End panel of a transformer's sheet steel case, where its cables enter. 200 a year.

- Datum: outer face, the case's centre plane (x), underside of the floor (z).
- It closes the opening between walls at x = -89 and +87.5, the floor's top at z = 1.5 and the lid's underside at z = 249.
- 3.9 mm tapping screws come through both walls at z = 32 and 221, and through the floor at x = ±45, all 11 mm behind the outer face.
- Cable glands (x, z): M16 at (-45, 29), M12 at (-45, 170) and (-68, 150).
- Inside, a terminal strip on M3 screws at (-72, 205) and (-12, 205), and a power terminal block on M4 screws at (35, 146) and (35, 214).
- An earth wire ends inside on an M4 x 10 weld stud at (-70, 75).
- Up to 330 V inside; IP20; cables get tugged.

The screws arrive from three sides, so the panel needs edges that face them. I fold it as a tray from 1.5 mm DC01: a face of 176.5 x 247.5 mm over its bends, with four flanges, 20 mm deep, pointing inward. They also stiffen the face against a tug on a cable.

Six 3.1 mm pilot holes in the flanges let the tapping screws cut their own thread. At 11 mm from the face, they keep 9 mm to the flange's edge.

The flanges stop short of each other at the corners, so the tray folds from one flat blank and needs no welding there.

Glands get holes of 16.3 and 12.3 mm, and lock nuts behind. The terminals sit on 3.4 and 4.5 mm clearance holes. All holes are laser cut with the blank, so another gland pattern costs no tooling. Powder coating finishes it.

With 330 V behind it, the panel needs an earth of its own: powder insulates, so the tapping screws can't be trusted to make contact. A stud gun sets the M4 earth stud on the inner face before coating, and its thread and flange are masked, so that the earth wire's tag meets bare metal. The stud is a bought part, and the program leaves it out.

The part in build123d (millimetres):

```python
"""Case left end."""

from functools import cache
from build123d import *

SIDES = (-1, 1)
CLEAR = {3: 3.4, 4: 4.5, 5: 5.5, 6: 6.6, 8: 9}  # ISO 273 medium
TAPPER = {2.9: (2.3, 3.2), 3.9: (3.1, 4.5), 4.8: (3.5, 5.5)}  # ISO 7049 tapping screws: pilot, clearance
SHEET = 1.5
SKIN = 1
BEND_R = 1.5
FLANGE = 20
SEAM_Y = 11
LIP_SCREW = 10
FLOOR_SCREW_X = 45
POWER_HOLES = 68
CASE = (180, 268, 250)
CASE_ROWS = (32, 221)
CASE_GLANDS = {"primary": ((-45, 29), 16), "checker": ((-45, 170), 12), "sense": ((-68, 150), 12)}
STRIP_AT = (-42, 205)
TERMINAL_HOLES = 60
INPUT_BLOCK_AT = (35, 180)
X, Y, Z = Vector(1, 0, 0), Vector(0, 1, 0), Vector(0, 0, 1)
CUT = Mode.SUBTRACT
BELOW = (Align.CENTER, Align.CENTER, Align.MAX)


def facing(way, points):
    """Places whose z points along way, out of the work."""
    return [Plane(point, z_dir=way).location for point in points]


def level(z, points, way=Z):
    return facing(way, [(x, y, z) for x, y in points])


def upright(y, points, way=-Y):
    return facing(way, [(x, y, z) for x, z in points])


def flank(x, points, way=X):
    return facing(way, [(x, y, z) for y, z in points])


def about(centre, points):
    return [(centre[0] + u, centre[1] + v) for u, v in points]


def pair(half, other=0):
    return [(side * half, other) for side in SIDES]


def block(xs, ys, zs, mode=Mode.ADD):
    with Locations(Pos(*(sum(ends) / 2 for ends in (xs, ys, zs)))):
        Box(*(abs(b - a) for a, b in (xs, ys, zs)), mode=mode)


def drilled(places, d, depth):
    with Locations(*places):
        Cylinder(d / 2, depth, align=BELOW, mode=CUT)


def fold(start, end, out, up, height, t, r=BEND_R):
    """A bend and its flange along the web's edge from start to end on the outer face; height counts from that face."""
    start, end, bend = Vector(start), Vector(end), r + t
    plane = Plane(start, x_dir=out, z_dir=out.cross(up))
    extrude(fold_section(plane, height, t, r, bend), (end - start).length, dir=(end - start).normalized())


def fold_section(plane, height, t, r, bend):
    with BuildSketch(plane) as section:
        with BuildLine():
            RadiusArc((0, 0), (bend, bend), -bend)
            Polyline((bend, bend), (bend, height), (r, height), (r, bend))
            RadiusArc((r, bend), (0, t), r)
            Line((0, t), (0, 0))
        make_face()
    return section.sketch


def seam_screws(size, rows, top):
    """The screws of a cabinet by the face that they go through: (places, the piece under the head, the piece that takes the thread)."""
    w, l, h = size
    ends = (SEAM_Y, l - SEAM_Y)
    return [(flank(w / 2 - SKIN, [(y, z) for y in ends for z in rows]), "base", "end"),
            (level(0, [at for y in ends for at in pair(FLOOR_SCREW_X, y)], -Z), "base", "end"),
            (flank(-w / 2, [(y, z) for y in ends for z in rows], -X), "cover", "end"),
            (level(h, [(0, y) for y in ends if top]), "cover", "end"),
            (flank(-w / 2, [(l / 2, LIP_SCREW)], -X) + flank(w / 2, [(l / 2, h - LIP_SCREW)]), "cover", "base")]


def seam_holes(piece, seams, origin=Pos()):
    pilot, clearance = TAPPER[3.9]
    for places, outer, inner in seams:
        if places and piece in (outer, inner):
            drilled([origin.inverse() * place for place in places], clearance if piece == outer else pilot, 2 * SHEET)


CASE_SEAMS = seam_screws(CASE, CASE_ROWS, False)


def cabinet_end(size, seams, inward):
    """A tray whose outer face is y = 0 and whose four flanges point inward."""
    w, l, h = size
    bend = SHEET + BEND_R
    left, right, low, high = -w / 2 + SKIN + bend, w / 2 - SKIN - SHEET - bend, SHEET + bend, h - SKIN - bend
    block((left, right), (0, inward * SHEET), (low, high))
    gap = 0.5
    for x, out in ((left, -X), (right, X)):
        fold((x, 0, low + gap), (x, 0, high - gap), out, inward * Y, FLANGE, SHEET)
    for z, out in ((low, -Z), (high, Z)):
        fold((left + gap, 0, z), (right - gap, 0, z), out, inward * Y, FLANGE, SHEET)
    seam_holes("end", seams, Pos(0, 0 if inward > 0 else l, 0))


@cache
def make_case_left_end():
    with BuildPart() as panel:
        cabinet_end(CASE, CASE_SEAMS, -1)
        for at, d in CASE_GLANDS.values():
            drilled(upright(0, [at], Y), d + 0.3, SHEET)
        drilled(upright(0, about(STRIP_AT, pair(TERMINAL_HOLES / 2)), Y), CLEAR[3], SHEET)
        drilled(upright(0, about(INPUT_BLOCK_AT, [(0, s * POWER_HOLES / 2) for s in SIDES]), Y), CLEAR[4], SHEET)
    return panel.part


result = make_case_left_end()
```
